- Job: the foot of a bar stool's leg, on hard, slightly uneven tile. It must not mark the floor or come off when the stool is dragged.
- Leg: a 25.4 mm round steel tube with a 1.5 mm wall, cut square. It meets the floor leaning 6° from vertical.
- A steel washer, 25 mm across and 1.5 mm thick, with a 6.4 mm hole, lies between the tube's end and the cap.
- Load: 706 N in use; 1,412 N for a moment when the sitter leans straight over one leg.
- Fitted with hand tools, with no adhesive.
- Daily wet mopping with cleaner.
- Quantity: 8,000 a year.

A soft cap grips both tube and tile, so I mould it in TPE.

The bore is 25 mm, 0.4 mm under the tube. Two rounded rings stand another 0.2 mm inward and add grip, yet are low enough to strip off the mould core. The cap is 23 mm high, which leaves 17.5 mm of it round the tube above floor and washer.

Under the washer the floor is 4 mm thick at the centre, and the domed sole thins it to 2.7 mm at the washer's edge. The washer spreads 706 N over 459 mm², or 1.5 MPa; the bare tube end would press with 6.3 MPa and cut its way through.

The sole is domed to a 60 mm radius. With the leg leaning 6° it touches 6.3 mm from the centre, well inside the edge, so the cap never stands on its rim. The outside narrows from about 32 mm near the floor to 29 mm at the top. The mould parts at the widest circle, and the edge there is rounded to 4 mm.

The model, in CadQuery:

```python
"""Foot cap."""

import math

import cadquery as cq

cap_h, cap_top_d, cap_low_d, cap_sole_r, cap_edge_r = 23, 29, 33, 60, 4
cap_bore = 25
cap_floor = 4
cap_rib_z, cap_rib_h, cap_rib_r = (11, 17), 0.2, 1  # grip rings in the bore

rim = (cap_low_d / 2, cap_sole_r - (cap_sole_r**2 - cap_low_d**2 / 4) ** 0.5)
half_angle = math.asin(cap_low_d / 2 / cap_sole_r) / 2
sole_mid = (cap_sole_r * math.sin(half_angle), cap_sole_r * (1 - math.cos(half_angle)))

body = (
    cq.Workplane("XZ")
    .moveTo(0, 0)
    .threePointArc(sole_mid, rim)
    .lineTo(cap_top_d / 2, cap_h)
    .lineTo(cap_bore / 2, cap_h)
    .lineTo(cap_bore / 2, cap_floor)
    .lineTo(0, cap_floor)
    .close()
    .revolve(360, (0, 0, 0), (0, 1, 0))
    .edges(cq.selectors.NearestToPointSelector((0, 0, rim[1])))
    .fillet(cap_edge_r)
)

ribs = (
    cq.Workplane("XZ")
    .pushPoints([(cap_bore / 2 - cap_rib_h + cap_rib_r, z) for z in cap_rib_z])
    .circle(cap_rib_r)
    .revolve(360, (0, 0, 0), (0, 1, 0))
)

result = body.union(ribs)
```
